We need the piece that closes one cut-off corner of a guided cart's base frame and carries a safety scanner there. Take as datum the point where the outer faces of the side and end rails would meet. Both rails stop 165 mm short of it, cut at 22.5° for a 45° corner. They are S235 tube, 40 wide, 50 high, 3 wall, with the underside 230 mm above the floor.

The scanner and its 4 mm guard, about 3 kg together, sit on the outer face. The scanner's two M6 threads face the rail, 12 mm deep and 72 mm apart, 250 mm above the floor. Their middle is 145 mm from the side-rail end of the outer face. The corner also passes about 500 N of vertical load from the end of the frame to the side rail. Indoor use; 50 a year.

The piece has to continue the frame round the corner, so I use the neighbours' own section, 40 × 50 × 3 in S235. It is sawn with a 22.5° mitre at each end, which makes all walls meet for welding. The centre line is 217 mm long and the outer face 233 mm.

Taking the 500 N over the full length gives 108 N m. On a section modulus of 6,600 mm³ that is 16 MPa, so strength does not decide the wall.

The scanner's threads face the rail, so its screws must come from inside the frame. The outer wall has two 6.6 mm holes. The inner wall has 13 mm holes opposite, which let the 10 mm screw heads through. The heads then clamp the outer wall alone and cannot crush the tube. An M6 × 16 screw passes 3 mm of wall and 4 mm of guard and leaves 9 mm in the scanner. The holes lie only 5 mm below mid-height, where bending stress is low.

The part in CadQuery (millimetres):

```python
"""Scanner rail. The origin is on the tube's centre line at the side-rail end, 255 above the floor.
x runs along the tube to the end rail, y into the frame, z up; the outer face, y = -20, starts at x = -8.3."""

import math
import cadquery as cq

SIDES = (-1, 1)
TUBE_BEND = 2  # inside corner radius of all hollow sections
RING_TUBE, RING_Z = (40, 50, 3), 230
CORNER_CUT = 165
CORNER_RUN = CORNER_CUT - RING_TUBE[0] / 2 * (1 - math.tan(math.radians(22.5)))
CORNER_LENGTH = CORNER_RUN * math.sqrt(2)
SCANNER_ALONG = 137
SCAN_Z, SCAN_DROP = 149, 116  # the scan plane above the floor, and under the hanging scanner's top
SCANNER_TOP = SCAN_Z + SCAN_DROP
SCANNER_HOLES = (72, (-15, -70))
CLEAR = {3: 3.4, 4: 4.5, 5: 5.5, 6: 6.6, 8: 9, 10: 11}
ACCESS = {5: 11, 6: 13, 8: 15}  # lets a head through the near wall of a tube


def tube(section, length, start=0, end=0):
    """A hollow section along x from 0, with its ends mitred about z by these angles."""
    wide, high, wall = section
    plane = cq.Workplane("YZ", origin=(-wide, 0, 0))
    outer = plane.rect(wide, high).extrude(length + 2 * wide).edges("|X").fillet(wall + TUBE_BEND)
    inner = (
        plane.rect(wide - 2 * wall, high - 2 * wall)
        .extrude(length + 2 * wide)
        .edges("|X")
        .fillet(TUBE_BEND)
    )
    a, b = (wide * math.tan(math.radians(angle)) for angle in (start, end))
    mitred = (
        cq.Workplane("XY")
        .polyline([(-a, -wide), (length + b, -wide), (length - b, wide), (a, wide)])
        .close()
        .extrude(high, both=True)
    )
    return outer.cut(inner).intersect(mitred)


wide, _, wall = RING_TUBE
high = SCANNER_TOP + SCANNER_HOLES[1][0] - RING_Z - RING_TUBE[1] / 2
spots = [(SCANNER_ALONG + s * SCANNER_HOLES[0] / 2, high) for s in SIDES]

# Screw holes in the outer wall; the wall across from it lets the head through
screws = cq.Workplane("XZ", origin=(0, -wide / 2, 0)).pushPoints(spots).circle(CLEAR[6] / 2).extrude(-wall)
heads = cq.Workplane("XZ", origin=(0, wide / 2, 0)).pushPoints(spots).circle(ACCESS[6] / 2).extrude(wall)

result = tube(RING_TUBE, CORNER_LENGTH, 22.5, 22.5).cut(screws).cut(heads)
```
